- Hinge pin between the two links of a folding camera mast, 25 a year.
- Datum: the mast's middle; everything is the same on both sides.
- Upper link: two flanged polymer bushes, bore 10, from 13.8 to 23.8. It must turn freely.
- Lower link: two side plates from 24.0 to 30.35, with holes of 8. They must be held rigidly and square by the pin.
- On each plate's outer face lies a 3 mm cap with an M4 × 10 screw.
- Load: 300 N across the pin at the actuator's peak, shared by both sides.
- Slow swings of about 50 degrees, in brackish and silty water, without grease.

If the screws squeezed the plates against the bushes, the knee would bind. So the pin sets the distance itself: a 9.96 mm journal, 48 mm long, whose shoulders stop the plates. Each bush's flange keeps 0.2 mm of play.

Outside the shoulders, 7.97 mm spigots fill the plates' holes. They end 0.25 mm below the outer faces, so the caps press on the plates and not on the pin. M4 threads 8 mm deep take the screws and leave 2 mm of wall round them.

Strength doesn't decide the size. Each bush carries 150 N on 10 × 10 mm, or 1.5 MPa, and the spigots see about 10 MPa. The 10 mm journal is what gives a shoulder beside an 8 mm spigot.

The pin is turned from stainless 316 and passivated: the bushes run dry on it, and rust would wear them.

The part in build123d (millimetres):

```python
"""Knee pin. The lower plates are screwed against its shoulders, so that the link between them stays free."""

from build123d import *

SIDES = (-1, 1)
PLATE_THICK = 6.35
PITCH = {2: 0.4, 2.5: 0.45, 3: 0.5, 4: 0.7, 5: 0.8, 6: 1, 10: 1.5}
LOWER_X = 24
KNEE_BUSH = (10, 12, 10, 18)
KNEE_PIN_D, KNEE_PIN_END, PIN_THREAD = 8, LOWER_X + PLATE_THICK - 0.25, 8
KNEE_JOURNAL = KNEE_BUSH[0] - 0.04
KNEE_SPIGOT = KNEE_PIN_D - 0.03
LOW = (Align.CENTER, Align.CENTER, Align.MIN)


def outline(*points, on=Plane.XY):
    """A face through corners (u, v); a third number rounds that corner."""
    with BuildSketch(on) as face:
        Polygon(*[p[:2] for p in points], align=None)
        for p in points:
            if len(p) > 2:
                fillet(face.vertices().sort_by_distance((p[0], p[1], 0))[0], p[2])
    return face.sketch if face.sketch.faces()[0].normal_at().dot(on.z_dir) > 0 else outline(*points[::-1], on=on)


def half_section(*points):
    """Half the section of a round piece, through corners (diameter, z); a third number chamfers that corner."""
    corners = [Vector(p[0] / 2, p[1]) for p in points]
    broken = []
    for k, (p, here) in enumerate(zip(points, corners)):
        near = corners[k - 1], corners[(k + 1) % len(corners)]
        broken += [here + (n - here).normalized() * p[2] for n in near] if len(p) > 2 else [here]
    return outline(*[(v.X, v.Y) for v in broken], on=Plane.XZ)


def boss(d, z0, z1, spots=((0, 0),), on=Plane.XY, mode=Mode.ADD):
    with Locations(*[on.location * Pos(*spot, min(z0, z1)) for spot in spots]):
        Cylinder(d / 2, abs(z1 - z0), align=LOW, mode=mode)


def hole(d, z0, z1, spots=((0, 0),), on=Plane.XY):
    boss(d, z0, z1, spots, on, Mode.SUBTRACT)


def tapped(size, deep, spots=((0, 0),), on=Plane.XY):
    """Blind threads down from a plane, drilled three pitches deeper."""
    hole(size, -deep, 0, spots, on)
    hole(size - PITCH[size], -deep - 3 * PITCH[size], -deep, spots, on)


end = KNEE_PIN_END
with BuildPart() as pin:
    revolve(half_section((0, -end), (KNEE_SPIGOT, -end, 0.5), (KNEE_SPIGOT, -LOWER_X), (KNEE_JOURNAL, -LOWER_X, 0.3),
                         (KNEE_JOURNAL, LOWER_X, 0.3), (KNEE_SPIGOT, LOWER_X), (KNEE_SPIGOT, end, 0.5), (0, end)))
    for s in SIDES:
        tapped(4, PIN_THREAD, on=Plane((0, 0, s * end), z_dir=(0, 0, s)))

result = pin.part
```
